A vacuum gripper holds a row of cartons with two identical groups of cups, which can move apart. Each group hangs under one of these plates.

- Datum: the gripper's centre; x across the row, y along it, in mm. The plate's twin lies beyond y 0 and must not be touched when both are together.
- Twelve cup stems with M16 threads, clamped by nuts of 21 across flats: x ±102, y 45 to 495 in steps of 90.
- Four posts above, 18 in diameter with M8 threads in their ends: x ±122, y 108 and 430.
- Load: at worst the whole row, 20 kg.
- The plate rides at the end of a long arm, so every kilogram saved counts.
- Handled at each change of cups; dry hall. 160 a year.

Mass decides here, and the load is only 196 N. I choose 6061-T6 aluminium, 8 mm thick, laser-cut to 270 x 516 mm. It starts 4 mm from the gripper's centre, so the twins stay 8 mm apart.

Nothing is fixed between the two rows of cups, so a window of 140 x 450 mm is cut out there. It saves 1.4 kg and leaves a plate of about 1.6 kg. Each remaining strip is 65 mm wide and carries half the load between posts 322 mm apart: 98 x 0.322 / 8 = 3.9 N m. Across a cup hole that is about 8 MPa.

The stems pass through 16.5 mm holes and are held by their own nuts, so the plate needs no M16 threads. Four 9 mm holes take the posts' M8 screws from below. Edges of outline and window are chamfered by 0.4 mm for handling.

CAD program (FreeCAD, mm):

```python
"""Cup plate."""

import FreeCAD as App
import Part
from FreeCAD import Vector

CLEAR = {3: 3.4, 4: 4.5, 5: 5.5, 6: 6.6, 8: 9, 10: 11, 12: 13.5, 20: 22}
EDGE_BREAK = 0.4
HANGERS = [(x, y) for x in (-122, 122) for y in (108, 430)]
CUP_PLATE_W, CUP_PLATE_Y, CUP_PLATE_T, CUP_PLATE_WINDOW = 270, (4, 520), 8, (140, 450)
CUP_PITCH = 90
CUP_ROW = 102
CUPS = [(x, CUP_PITCH * (k + 0.5)) for x in (-CUP_ROW, CUP_ROW) for k in range(6)]
STEM_THREAD = 16


def rounded_plate(width, height, radius):
    """A plate with rounded corners, centred on the middle of the cup plate."""
    corner = Vector(-width / 2, (sum(CUP_PLATE_Y) - height) / 2, 0)
    box = Part.makeBox(width, height, CUP_PLATE_T, corner)
    upright = [e for e in box.Edges if e.BoundBox.ZLength > CUP_PLATE_T / 2]
    return box.makeFillet(radius, upright)


def drill(points, d):
    """Cylinders to cut holes through the plate."""
    return [Part.makeCylinder(d / 2, CUP_PLATE_T, Vector(x, y, 0)) for x, y in points]


plate = rounded_plate(CUP_PLATE_W, CUP_PLATE_Y[1] - CUP_PLATE_Y[0], 6)
plate = plate.cut([rounded_plate(*CUP_PLATE_WINDOW, 20)] + drill(CUPS, STEM_THREAD + 0.5))

# All edges of the top and bottom faces
rims = [e for e in plate.Edges if e.BoundBox.ZLength < CUP_PLATE_T / 2]
plate = plate.makeChamfer(EDGE_BREAK, rims)

plate = plate.cut(drill(HANGERS, CLEAR[8]))

result = plate
Part.show(result)
```
